You are designing a flat link that swings in a horizontal plane over a wearer's shoulder and helps to carry an arm support. Two go into each vest, so 200 a year; one shape should serve both shoulders.

Datum: the first pivot's axis and the face it runs over. The second pivot is 82 mm away, over a face at the same height. At each pivot a needle thrust bearing, 19 mm across and 4 mm high, stands on that face. A flanged bush of 8 mm outside diameter comes in from above: its barrel is 3 mm long, and its flange is 12 mm wide and 1 mm thick. The link's top must lie 7 mm above the face, and its underside must clear the face.

The arm's lift bends the link up and down with as much as 14 N m if it has to take the whole load. Weight matters.

The link hangs over its bearings, which keeps the stack low. It is 6.5 mm thick and runs 0.5 mm above the face. A recess of 19.4 mm, 3.5 mm deep, swallows most of each thrust bearing and leaves 3 mm for the bush's barrel.

The ends have a radius of 11.5 mm, so 1.8 mm of full-height rim remains round each recess. That is the weakest section: 14,000 N mm over about 35 mm³ is some 400 MPa if this link carries everything. This calls for 7075-T6, which yields near 500 MPa; 6061 would not hold.

Between the eyes, three triangular windows lighten it and leave a truss with full-depth edges. The outline is symmetrical about its long axis, so the same piece fits left and right. It is milled from the side of the recesses, then faced.

CAD program (CadQuery, mm):

```python
"""Long link. The origin lies on the first pivot's axis at the link's underside, 0.5 mm above the face it runs over; z points up."""

import cadquery as cq

LONG_LINK = 82
LINK_T = 6.5
LINK_GAP = 0.5
LINK_R = 11.5
PIVOT_BUSH = 8
THRUST_D = 19
THRUST_T = 4
LEAD_IN = 0.4  # chamfer at the mouth of a socket or seat


def link_eyes(body, length, thick):
    eyes = cq.Workplane("XY").pushPoints([(0, 0), (length, 0)])
    return (
        body.cut(eyes.circle(PIVOT_BUSH / 2).extrude(thick))
        .faces(">Z")
        .edges(cq.selectors.RadiusNthSelector(0))
        .chamfer(LEAD_IN)
        .cut(eyes.circle((THRUST_D + 0.4) / 2).extrude(THRUST_T - LINK_GAP))
    )


middle = LONG_LINK / 2
link = cq.Workplane("XY").center(middle, 0).slot2D(LONG_LINK + 2 * LINK_R, 2 * LINK_R).extrude(LINK_T)
link = link_eyes(link, LONG_LINK, LINK_T)
for points in (
    [(middle - 22, -8), (middle + 22, -8), (middle, 7)],
    [(13, -8), (middle - 4, 8), (13, 8)],
    [(LONG_LINK - 13, -8), (LONG_LINK - 13, 8), (middle + 4, 8)],
):
    link = link.cut(cq.Workplane("XY").polyline(points).close().extrude(LINK_T).edges("|Z").fillet(2.5))

result = link
```
